At the end of its opening stroke a small air piston must land softly on the cover that guides its rod. The stop travels with the rod, which is 11.92 mm across. Take as datum the 19 mm steel plate on which the stop rests. With the piston back, the cover's flat face stands 7.2 mm away, and the piston must be halted after 5.7 mm. That face has a 12 mm bore with a 0.3 mm chamfer. The cylinder is 20 mm, and return air arrives outside the stop. The push is 220 N at 7 bar, up to 180 times a minute, at -20 to 70 °C. It has to stay against the plate. One per gripper, 20,000 grippers a year.

The gap less the stroke fixes the height: 7.2 - 5.7 = 1.5 mm. The other sizes follow from holding on and from pressure.

The bore is 11.5 mm, so the ring stretches by 0.42 mm over the rod and grips it without glue or a groove. The outside is 17 mm, which leaves 1.5 mm to the cylinder wall for air and for bulging.

Four grooves, 2 mm wide and 0.5 deep, run across the striking face. Without them a flat ring pressed on the cover would keep return air to the 87 mm² outside it. Inside, the cover's chamfer takes away some contact too. About 85 mm² remains, so 220 N gives 2.6 MPa. TPU carries that and stretches over the rod in assembly. The plain ring with open grooves moulds without slides.

The part in OpenSCAD (millimetres):

```openscad
// Front bumper.

$fn = 96;

front_bumper_d = 17;  // stretched onto the rod, and captive on it
front_bumper_bore = 11.5;
front_bumper_height = 1.5;
vents = 4;
vent_width = 2;
vent_depth = 0.5;

eps = 0.01;

module ring(d, bore, height) {
    linear_extrude(height)
        difference() {
            circle(d = d);
            circle(d = bore);
        }
}

module front_bumper(d, bore, height) {
    difference() {
        ring(d, bore, height);
        for (i = [0 : vents - 1])
            rotate([0, 0, (i + 0.5) * 360 / vents])
                translate([(d + bore) / 4, 0, height - vent_depth])
                    linear_extrude(vent_depth + eps)
                        square([d - bore, vent_width], center = true);
    }
}

front_bumper(front_bumper_d, front_bumper_bore, front_bumper_height);
```
